This part carries two side lamps beside a crawler's camera head, and passes on the loads of a bumper. Positions are sideways from the middle and up from the floor, in mm.

- Behind it: the carrier's flat face, 33 each side, 110 to 147 up, with M4 threads at ±8, 120.5. An O-ring of 13 mm outside diameter seals round a cable outlet at 0, 133.
- In front: a flood lamp, held by the same two screws. Its O-ring lies within ±29 and 124 to 138 up, and its leads come through your part.
- Side lamps, 27 diameter, centred at ±54, 94, each with two M3 threads 7 above and below, and a lead in the middle.
- Bumper: an 8 mm rod passes at ±52, 128. Its mounts bolt on from behind with M4 screws at ±38.5, 112 and 122, and bring 82 N a side.
- The head, 86 diameter, turns about 0, 67.

Wet, dirty service. 200 a year.

Everything here bolts to one of two parallel faces, so a flat plate is enough: 6 mm 6061, laser cut, with the small holes drilled in a jig. Both O-rings press on its plain faces, so there are no grooves or steps.

The outline follows the neighbours. A 45 mm radius saddle leaves 2 mm round the turning head. Above it, the plate covers the flood lamp's whole seal. At the bumper it narrows to 43.5 mm each side, which leaves 4.5 mm to the rod. Below that, two arms, 27 mm high at the root and 24 mm at the tip, reach out to the side lamps.

The bumper's mounts screw into M4 threads in the plate. 82 N at 52 mm, with the carrier's edge at 33, gives 1,560 N mm. The plate is about 38 mm high there, so the stress is near 7 MPa.

A 7 mm hole at the middle and a 4.5 mm hole behind each lamp take the leads in rubber sleeves.

CAD program (CadQuery, mm):

```python
"""Lamp yoke."""

import cadquery as cq

SIDES = (1, -1)
CLEAR = {2: 2.4, 2.5: 2.9, 3: 3.4, 4: 4.5, 5: 5.5, 6: 6.6, 8: 9}
HEAD_Z = 67
FORK_R = 43
CARRIER_Y = (-67, -22)
WIRE_Z = 133
YOKE_T = 6
FLOOD_SCREWS = [(s * 8, 120.5) for s in SIDES]
SIDE_LAMP = (54, 94)
SIDE_LAMP_PCD = 14
MOUNT_T = 4
MOUNT_SCREWS = [(-13.5, 6), (-13.5, 16)]
UPPER_GUARD_Z = 128
UPPER_GUARD = [(52, CARRIER_Y[0] + MOUNT_T, 0), (52, -123, 14), (0, -135, 100)]


def mount_screws(rod, s, up):
    """Where a guard's mount is screwed, in x and z."""
    return [(s * (rod[0] + dx), rod[1] + up * dz) for dx, dz in MOUNT_SCREWS]


UPPER_MOUNTS = [spot for s in SIDES for spot in mount_screws((UPPER_GUARD[0][0], UPPER_GUARD_Z), s, -1)]

lx, lz = SIDE_LAMP
half = [(24, 144, 8), (43.5, 127, 3), (43.5, 109, 3), (lx + 12, lz + 12, 11), (lx + 12, lz - 12, 11)]
corners = [(x, z) for x, z, r in half[::-1]] + [(-x, z) for x, z, r in half]
yoke = cq.Workplane("XZ", origin=(0, CARRIER_Y[0], 0)).polyline(corners).close().extrude(YOKE_T)
for x, z, r in half:
    for s in SIDES:
        corner = (s * x, CARRIER_Y[0] - YOKE_T / 2, z)
        yoke = yoke.edges(cq.selectors.NearestToPointSelector(corner)).fillet(r)

yoke = (
    yoke.faces("<Y")
    .workplane(origin=(0, 0, 0))
    .moveTo(0, HEAD_Z)
    .circle(FORK_R + 2)
    .cutThruAll()
    .pushPoints(FLOOD_SCREWS)
    .hole(CLEAR[4])
    .pushPoints(UPPER_MOUNTS)
    .hole(4)
    .pushPoints([(0, WIRE_Z - 1)])
    .hole(7)
    .pushPoints([(s * lx, lz + dz) for s in SIDES for dz in (SIDE_LAMP_PCD / 2, -SIDE_LAMP_PCD / 2)])
    .hole(CLEAR[3])
    .pushPoints([(s * lx, lz) for s in SIDES])
    .hole(4.5)
)

result = yoke
```
